Over the rear of each driven wheel of a field robot, two parallel plates brace the wheel's mounting against the steering head above it. Design one plate; sixteen are needed a year. From the wheel's axle, the head's flat rear face lies 90 mm back and spans 372 to 444 mm up. A cross tube of 40 mm diameter, which leads to the motor's mounting, is centred 531 mm back and 87 mm up. An M12 bolt ties the two plates together 356 mm back and 324 mm up. The tyre's radius is 340 mm, and 30 mm round it must stay free for mud. Drive and braking can put 1.26 kN m on the pair where they meet the head.

The plate has to get from the head to the cross tube round a tyre, so it follows a curve: an arc of 464 mm mean radius over 72°. It is nearest to the tread at the head, with 43 mm of air, and opens to about 160 mm at its lower end, so clods that enter can fall out.

It is laser-cut from 20 mm S355, 72 mm high all along, which matches the head's rear face for a full-height weld. If the pair took the whole 1.26 kN m, each root would see 630 N m on 17,300 mm³, or 36 MPa. A straight brace of this height would be lighter but would pass the tread by only 7 mm, where mud needs 30.

The lower end is a half-round about a 40.4 mm hole, so the cross tube slips through and is welded all round. A 13.5 mm hole takes the tie bolt.

The model, in FreeCAD:

```python
"""Arc. x points forward and y up; the origin is on the ground, 340 below the wheel's axle, and halfway through the plate."""

import math
import FreeCAD as App
import Part
from FreeCAD import Vector

CLEAR = {3: 3.4, 4: 4.5, 5: 5.5, 6: 6.6, 8: 9, 10: 11, 12: 13.5, 14: 15.5, 16: 17.5}
WELD_GAP = 0.4
CROWN_H = 72
CROWN_BACK = -90
ARC_T = 20
ARC_CENTRE = (CROWN_BACK, 284)
ARC_R = 464
ARC_SWEEP = 72
ARC_TIE = 35
CROSS_D = 40


def through(d, point):
    return Part.makeCylinder(d / 2, 500, point - Vector(0, 0, 250))


def on_arc(angle, r=ARC_R):
    a = math.radians(angle)
    return Vector(ARC_CENTRE[0] - r * math.sin(a), ARC_CENTRE[1] + r * math.cos(a), 0)


inner, outer = ARC_R - CROWN_H / 2, ARC_R + CROWN_H / 2
sweep = math.radians(ARC_SWEEP)
tip = on_arc(ARC_SWEEP) + Vector(-math.cos(sweep), -math.sin(sweep), 0) * (CROWN_H / 2)
profile = Part.Wire([
    Part.LineSegment(on_arc(0, inner), on_arc(0, outer)).toShape(),
    Part.Arc(on_arc(0, outer), on_arc(ARC_SWEEP / 2, outer), on_arc(ARC_SWEEP, outer)).toShape(),
    Part.Arc(on_arc(ARC_SWEEP, outer), tip, on_arc(ARC_SWEEP, inner)).toShape(),
    Part.Arc(on_arc(ARC_SWEEP, inner), on_arc(ARC_SWEEP / 2, inner), on_arc(0, inner)).toShape(),
])
arc = Part.Face(profile).extrude(Vector(0, 0, ARC_T))
arc.translate(Vector(0, 0, -ARC_T / 2))
arc = arc.cut(through(CROSS_D + WELD_GAP, on_arc(ARC_SWEEP)))
arc = arc.cut(through(CLEAR[12], on_arc(ARC_TIE)))

result = arc
Part.show(result)
```
